Below the twist drive in a robot's upper arm hangs the elbow drive, and this piece links them. With the twist drive's output face and the arm's axis as datum, that flange is 50 mm across with a 22 mm recess and eight M4 threads on a 38 mm circle. The elbow axis runs sideways 146 mm below; its drive has a 70 mm flange and a 54 mm body and seats 3 mm outboard of the arm's axis on eight M3 screws on a 62 mm circle. A 4 mm cable comes down through the flange's centre and goes inboard to the elbow drive, and covers screw on from the sides with M3, 9 mm ahead at 32 and 52 mm down and 15 mm behind at 16 mm down. The elbow peaks at 70 N m, and the load can bend the arm sideways with 30 N m; 200 a year, shared by left and right arms, indoors.

Loads come from two directions, so the link is a solid web in 7075, milled in one piece with a disc on top and a ring below.

The web is 17 mm thick and tapers from 38 to 30 mm. At the ring it steps down to 10 mm, and that 30 × 10 mm section is the one to check: 30 N m sideways over 500 mm³ is 60 MPa, and the elbow's 70 N m over 1,500 mm³ is 47 MPa.

The disc is 6 mm thick with a spigot for the recess. The web stands over two of the eight M4 holes, so six screws hold it, put in from below.

The cable comes through a 14 mm hole in the disc and out sideways by a 16 × 20 mm slot just under it. Metal remains on both sides of the slot, where it resists the elbow's torque best.

The cover threads run right through and are repeated fore and aft, so the bracket turned half round fits the other arm.

CAD program (FreeCAD, mm):

```python
"""Elbow bracket, as on the left arm: x runs outboard, y back, z up the arm. The twist drive's output face is z = -126, as z = 0 is the shoulder's axis."""

import math
import FreeCAD as App
import Part
from FreeCAD import Vector

UPPER_SEAM = 126
UPPER_ARM = 272


class ELBOW_DRIVE:
    """A hollow-shaft joint drive. Its output face is z = 0; depths run back from there."""
    d = 70  # over gear and flange
    circle = 62  # of the mounting screws
    screw = 3
    count = 8
    out_d = 50  # output flange
    out_circle = 38
    out_count = 8
    recess = 22
    body = 54  # motor housing
    bearing_w = 4
    proud = 4
    ring = 10
    spline = 8
    flange = 4

    ring_end = proud + ring
    gear_end = ring_end + spline
    shield_end = gear_end + bearing_w + 1
    seat = shield_end + flange


SLIP = 0.04
SPIGOT = 2
CLEAR = {3: 3.4, 4: 4.5, 5: 5.5, 6: 6.6, 8: 9}
ROOT_R = 4.2
ELBOW_OUT, ELBOW_RING_T, ELBOW_DISC_T, ELBOW_NECK, ELBOW_WEB = 34, 10, 6, 15, 8.5
X, Z = Vector(1, 0, 0), Vector(0, 0, 1)
FAR = 2000


def polar(r, angle):
    return r * math.cos(math.radians(angle)), r * math.sin(math.radians(angle))


def circle_of(d, count, first=0):
    return [polar(d / 2, first + 360 * k / count) for k in range(count)]


def outline(x, *corners):
    """A face at x through corners (y, z) or (y, z, radius)."""
    points, runs = [Vector(x, c[0], c[1]) for c in corners], []
    for k, corner in enumerate(corners):
        here = points[k]
        if len(corner) < 3:
            runs.append((here,))
            continue
        back = (points[k - 1] - here).normalize()
        on = (points[(k + 1) % len(points)] - here).normalize()
        r, half = corner[2], back.getAngle(on) / 2
        leg = r / math.tan(half)
        middle = (back + on).normalize() * (r / math.sin(half) - r)
        runs.append((here + back * leg, here + middle, here + on * leg))
    edges = []
    for run, following in zip(runs, runs[1:] + runs[:1]):
        if len(run) == 3:
            edges.append(Part.Arc(*run).toShape())
        if (following[0] - run[-1]).Length > 1e-5:
            edges.append(Part.LineSegment(run[-1], following[0]).toShape())
    return Part.Face(Part.Wire(edges))


def both_sides(*corners):
    """Corners of one half, and their mirror image across y = 0."""
    return [*corners, *[(-c[0], *c[1:]) for c in corners[::-1] if c[0]]]


def slot(x, y0, y1, z0, z1, r):
    return outline(x, (y0, z0, r), (y1, z0, r), (y1, z1, r), (y0, z1, r))


def rods(spots, way, d, length):
    """Cylinders that start at spots and run along way."""
    return [Part.makeCylinder(d / 2, length, spot, way) for spot in spots]


ELBOW_RING = ELBOW_OUT - ELBOW_DRIVE.seat
LOWER_FRONT_FIXINGS = [(-9, z) for z in (-158, -178)]
LOWER_REAR_FIXINGS = [(15, -UPPER_SEAM - 16)]


def elbow_screws():
    """The output flange's holes, without the two that lie under the bracket's web."""
    return [s for s in circle_of(ELBOW_DRIVE.out_circle, ELBOW_DRIVE.out_count) if abs(s[0]) > 1]


def make_elbow_bracket():
    """Disc on the twist drive, ring round the elbow drive."""
    s, under, wide = ELBOW_DRIVE, -UPPER_SEAM - ELBOW_DISC_T, 19.2

    web = outline(-ELBOW_WEB, *both_sides(
        (wide + ROOT_R, under + 1), (wide + ROOT_R, under), (wide, under, ROOT_R - 0.05),
        (wide, -180, 60), (ELBOW_NECK, -205, 60), (ELBOW_NECK, -UPPER_ARM),
    )).extrude(X * (2 * ELBOW_WEB))
    ring = Part.makeCylinder(s.d / 2, 2 * ELBOW_WEB, Vector(-ELBOW_WEB, 0, -UPPER_ARM), X)
    bracket = web.fuse(ring).removeSplitter()
    corners = [
        e for e in bracket.Edges
        if abs(e.CenterOfMass.x) < 0.01
        and abs(abs(e.CenterOfMass.y) - ELBOW_NECK) < 0.01
        and -UPPER_ARM + 20 < e.CenterOfMass.z < -UPPER_ARM + 40
    ]
    bracket = bracket.makeFillet(5, corners)

    ring_top = -UPPER_ARM + s.d / 2 + 1
    bracket = bracket.cut([
        Part.makeBox(FAR, 2 * FAR, FAR, Vector(ELBOW_RING, -FAR, ring_top - FAR)),
        Part.makeBox(FAR, 2 * FAR, FAR, Vector(ELBOW_RING - ELBOW_RING_T - FAR, -FAR, ring_top - FAR)),
    ])

    disc = Part.makeCylinder(s.out_d / 2, ELBOW_DISC_T, Vector(0, 0, under))
    # A pilot for the output flange's recess
    spigot = Part.makeCylinder((s.recess - SLIP) / 2, SPIGOT, Vector(0, 0, -UPPER_SEAM))
    bracket = bracket.fuse([disc, spigot]).removeSplitter()

    cuts = [slot(-ELBOW_WEB, -8, 8, under - 20, under, 4.5).extrude(X * (2 * ELBOW_WEB))]
    # The cable hole
    cuts += rods([Vector(0, 0, -UPPER_SEAM + SPIGOT)], -Z, s.recess - 8, SPIGOT + ELBOW_DISC_T + 5)
    # Bore and threads for the drive's housing
    cuts += rods([Vector(ELBOW_RING, 0, -UPPER_ARM)], -X, s.body, ELBOW_RING_T)
    mount_holes = circle_of(s.circle, s.count, 180 / s.count)
    cuts += rods([Vector(ELBOW_RING, u, -UPPER_ARM + v) for u, v in mount_holes], -X, s.screw, ELBOW_RING_T)
    cuts += rods([Vector(u, v, under) for u, v in elbow_screws()], Z, CLEAR[4], ELBOW_DISC_T)
    fixings = LOWER_FRONT_FIXINGS + LOWER_REAR_FIXINGS
    cuts += rods([Vector(-ELBOW_WEB, way * y, z) for y, z in fixings for way in (1, -1)], X, 3, 2 * ELBOW_WEB)
    return bracket.cut(cuts).removeSplitter()


result = make_elbow_bracket()
Part.show(result)
```
